The lid of a toy drone's battery case closes the case and also locks it in the craft; a thumb must release it. From ground level at the craft's centre, y rearward, the tray's rim is at z 12.8, 33.2 mm wide from y 1 to a tapered tail at 65.3. The craft has guide rails above at z 14.0, at |x| 14 to 15. Its tail wall stands at y 64.5 to 65.5 with its lower edge at z 14. The tray allows a latch 1.4 mm of downward travel there.

Tray towers end at z 4.7 at (±12.8, 6.2) and (±12.8, 57.6). Screws 1.7 × 6 mm rise through them from heads seated at z 3.7. A loose 0.8 mm circuit board lies on the rear pair. The cell's top is at z 11.6, and it warms and swells with age. A contact socket at the front, top at z 8.1, must not lift. Production is 100,000 a year.

Between the tray's rim and the guide rails there is only 1.2 mm, so the lid is a 1.0 mm plate in ABS, and only the latch's barb and thumb piece rise above it.

The latch is a tongue cut from the same plate, 11 mm wide and 1.5 thick, rooted at y 53.5. Its barb rises 1.1 mm just ahead of the tail wall, with a ramp in front so that it clicks in by itself. A raised end at y 67 to 69 gives the thumb a place outside the wall. The plate is also 1.5 mm thick round the tongue's root, from wall to wall, so that the tongue does most of the bending. The release force is still to be tested.

Four bosses meet the screws. The rear two stop 0.8 mm higher and clamp the circuit board. Two ribs end 0.05 mm above the contact socket and keep it down. The cell has 1.2 mm to swell, or 0.7 under the thick part, and slots let warm air out.

CAD program (build123d, mm):

```python
"""Battery lid."""

import math
from build123d import *

WALL = 1.0
TRAY_WALL = 1.0
RIB = 0.9
RIB_DRAFT = math.tan(math.radians(0.6))
PILOT_D = 1.35
BOSS_D = 3.7
LEAD_IN = 0.3
BELLY = 1
PARTING = 14
FLOOR = BELLY + WALL
LATCH_SLOT = 1
PACK_HALF = 16.6
PACK_FRONT = 1
PACK_Z = (FLOOR + 0.1, PARTING - 0.2)
PACK = [(PACK_HALF, PACK_FRONT, 2), (PACK_HALF, 61.6, 2), (8.4, 65.3, 6)]
PACK_SCREWS = [(12.8, 6.2), (12.8, 57.6)]
PACK_TOWER_TOP = 4.7
PACK_LIPS_Y = (18, 36)
LATCH_W, LATCH_T, LATCH_ROOT, LATCH_PAD, LATCH_CATCH, LATCH_END, LATCH_BARB = 11, 1.5, 53.5, 9, 64.2, 69, 1.1
CHARGER_T = 0.8
CHARGER_TOP = PACK_TOWER_TOP + CHARGER_T
CONTACT_W = 10


def mirrored(half):
    return [*half, *[(-x, y, r) for x, y, r in reversed(half)]]


def either_side(*places):
    return [(side * x, *rest) for x, *rest in places for side in (1, -1)]


def outline(corners, z=0.0, inset=0.0):
    """The closed outline through corners (x, y, radius), anticlockwise, moved inward by inset."""
    ends = []
    for k, (x, y, radius) in enumerate(corners):
        here = Vector(x, y, z)
        before, after = (Vector(*corners[(k + step) % len(corners)][:2], z) for step in (-1, 1))
        a, b = (here - before).normalized(), (after - here).normalized()
        turn = math.atan2(a.cross(b).Z, a.dot(b))
        inward = Vector(-a.Y - b.Y, a.X + b.X).normalized()
        here += inward * (inset / math.cos(turn / 2))
        r = max(radius - math.copysign(1, turn) * inset, 0.2) if radius else 0
        reach, bulge = r * math.tan(abs(turn) / 2), math.copysign(r / math.cos(turn / 2) - r, turn)
        ends.append((here - a * reach, here + inward * bulge, here + b * reach, r))
    edges = []
    for (start, middle, end, r), following in zip(ends, ends[1:] + ends[:1]):
        if r:
            edges.append(Edge.make_three_point_arc(start, middle, end))
        edges.append(Edge.make_line(end, following[0]))
    return Wire(edges)


def stack(corners, *levels):
    """A solid through one outline at levels of (height, inset): walls with their draft and bevels."""
    return Solid.make_loft([outline(corners, z, inset) for z, inset in levels], ruled=True)


def rectangle(x0, y0, x1, y1, radius=0):
    (x0, x1), (y0, y1) = sorted((x0, x1)), sorted((y0, y1))
    return [(x0, y0, radius), (x1, y0, radius), (x1, y1, radius), (x0, y1, radius)]


def block(x0, y0, x1, y1, z0, z1):
    return Solid.make_box(abs(x1 - x0), abs(y1 - y0), abs(z1 - z0), Plane((min(x0, x1), min(y0, y1), min(z0, z1))))


def rib(x0, y0, x1, y1, root, tip):
    """A rib or notch that has this size at its tip and grows toward its root."""
    return stack(rectangle(x0, y0, x1, y1), *sorted([(tip, 0), (root, -RIB_DRAFT * abs(tip - root))]))


def turned(*profile):
    """A solid of revolution about z through (radius, z), closed on the axis."""
    points = [(0, profile[0][1]), *profile, (0, profile[-1][1])]
    points = [p for k, p in enumerate(points) if k == 0 or p != points[k - 1]]
    return Solid.revolve(Face(Wire.make_polygon([(r, 0, z) for r, z in points])), 360, Axis.Z)


def boss(d, root, tip):
    """A boss or bore that has this diameter at its tip and grows toward its root."""
    return turned((d / 2 + RIB_DRAFT * abs(tip - root), root), (d / 2, tip))


def seat(mouth, end, d, taper=0.0):
    """A blind hole with a lead-in at its mouth."""
    step = math.copysign(LEAD_IN, end - mouth)
    return turned((d / 2 + LEAD_IN * 0.7, mouth), (d / 2, mouth + step), (d / 2 - taper * abs(end - mouth), end))


def pilot(mouth, end):
    """The hole that a tapping screw forms its thread in."""
    return seat(mouth, end, PILOT_D + 0.06, RIB_DRAFT)


def across(profile, x0, x1):
    """A profile of (y, z) drawn out along x."""
    return Solid.extrude(Face(Wire.make_polygon([(x0, y, z) for y, z in profile])), (x1 - x0, 0, 0))


LID_Z = PACK_Z[1] - WALL


def pack_vents(z):
    """Narrow slots that let the cell cool, through the wall that begins at z."""
    return [stack(rectangle(x - 0.8, y - 4, x + 0.8, y + 4, 0.7), (z, 0), (z + WALL, 0)) for (x,) in either_side((2,), (6,), (12,)) for y in (17, 27, 37)]


top, half, under = PACK_Z[1], LATCH_W / 2, PACK_Z[1] - LATCH_T
inner = PACK_HALF - TRAY_WALL - 0.1
with BuildPart() as lid:
    add(stack(mirrored(PACK), (LID_Z, 0), (top - 0.4, 0.02), (top, 0.4)))
    add(block(-inner, LATCH_ROOT - LATCH_PAD, inner, PACK_SCREWS[1][1], under, LID_Z))  # a stiff root for the latch, from wall to wall
    add(block(-half - LATCH_SLOT, LATCH_ROOT, half + LATCH_SLOT, LATCH_END, under, top), mode=Mode.SUBTRACT)
    add(across([(LATCH_ROOT, under), (LATCH_END, under), (LATCH_END, top + LATCH_BARB), (LATCH_END - 1.5, top + LATCH_BARB), (LATCH_END - 2, top), (LATCH_CATCH, top),
                (LATCH_CATCH, top + LATCH_BARB), (LATCH_CATCH - 0.6, top + LATCH_BARB), (LATCH_CATCH - 3.6, top), (LATCH_ROOT, top)], -half, half))
    add(pack_vents(LID_Z), mode=Mode.SUBTRACT)
    for side in (1, -1):  # locating lips
        add([rib(side * (inner - RIB), y, side * inner, y + 6, LID_Z + 0.3, LID_Z - 1.2) for y in PACK_LIPS_Y])
    for screw, foot in zip(PACK_SCREWS, (PACK_TOWER_TOP, CHARGER_TOP)):  # the rear bosses clamp the charge board
        with Locations(*either_side(screw)):
            add(boss(BOSS_D, LID_Z + 0.3, foot))
            add(pilot(foot, LID_Z), mode=Mode.SUBTRACT)
    add(rib(-3, PACK_FRONT + 4, 3, PACK_FRONT + 4 + RIB, LID_Z + 0.3, PACK_Z[0] + WALL + 5.05))  # holds the socket down
    add(rib(-CONTACT_W / 2, PACK_FRONT + 0.1, CONTACT_W / 2, PACK_FRONT + 0.1 + RIB, LID_Z + 0.3, PACK_Z[0] + WALL + 5.05))

result = lid.part
```
